Inside three joints of a robot arm, a cable coil winds up and unwinds as the joint turns. Design the liner that keeps it from chafing on rough cast walls and metal edges.

It sits in an aluminium hub. Heights are from the joint's output face. The hub's rim has a Ø52 bore and ends at 14 mm. Below, six screw heads reach out to Ø37 and up to 8 mm; a technician must get at them with the liner in place. Above the rim the casting leaves Ø62, and the tightest joint leaves 41 mm of height.

The cable is 3.6 mm thick. The centres of its turns lie between 18 and 39 mm high, and their radius changes from 17.5 to 26.5 mm over the travel. It rises through the middle. The forces are only the cable's own spring. 150 a year, indoors.

At full swell the cable's outside reaches 26.5 + 1.8 = 28.3 mm in radius, while the casting leaves 31 mm. A cup of Ø60 with a 1.2 mm wall has an inside radius of 28.8 mm, so the coil never jams against it.

I print it in resin, as the load is tiny and the stepped thin wall would be slow to machine. It stands upright in the printer, so no supports mark the inside, where the cable slides.

The lower part is a spigot of Ø51.7, bonded in the hub's Ø52 bore. The wider part rests on the rim at 14 mm and covers its edge. The wall ends at 39 mm, level with the top turn's centre and 2 mm inside the height limit.

The floor starts at 9 mm, above the screw heads, and its Ø39 hole leaves them open to a key. Inner steps have 1 mm chamfers.

CAD program (FreeCAD, mm):

```python
"""Cable cup. Bonded in a hub. Its smooth wall keeps the coils off the casting and the hub's edge, and its floor leaves the hub's screws open."""

import math
import FreeCAD as App
import Part
from FreeCAD import Vector

EDGE = 0.4
LEAD = 0.5  # lead-in chamfers
HUB_HEIGHT = 14
HUB_BORE = 52
CUP_D, CUP_WALL, CUP_FLOOR, CUP_TOP, CUP_HOLE = 60, 1.2, 9, 39, 39  # the liner on a hub, in which the cables' coils swell and shrink
GLUE_GAP = 0.3


def chamfered(outline):
    """An outline of (diameter, z) corners, with a chamfer drawn wherever a corner has a third number."""
    points = []
    for k, (d, z, *size) in enumerate(outline):
        for near_d, near_z, *_ in (outline[k - 1], outline[(k + 1) % len(outline)]) if size else ():
            share = size[0] / math.hypot((near_d - d) / 2, near_z - z)
            points.append((d + (near_d - d) * share, z + (near_z - z) * share))
        points += [] if size else [(d, z)]
    return points


def turn(outline):
    """Revolves an outline of (diameter, z) corners about the z axis."""
    points = [Vector(d / 2, 0, z) for d, z in chamfered(outline)]
    half = Part.Face(Part.makePolygon(points + points[:1]))
    return half.revolve(Vector(0, 0, 0), Vector(0, 0, 1), 360)


spigot, bore, floor = HUB_BORE - GLUE_GAP, CUP_D - 2 * CUP_WALL, CUP_FLOOR + CUP_WALL
cup = turn([(CUP_HOLE, CUP_FLOOR), (spigot, CUP_FLOOR, LEAD), (spigot, HUB_HEIGHT), (CUP_D, HUB_HEIGHT), (CUP_D, CUP_TOP, EDGE), (bore, CUP_TOP, EDGE),
            (bore, HUB_HEIGHT + CUP_WALL, 1), (spigot - 2 * CUP_WALL, HUB_HEIGHT + CUP_WALL, 1), (spigot - 2 * CUP_WALL, floor, 1), (CUP_HOLE, floor, LEAD)])

result = cup
Part.show(result)
```
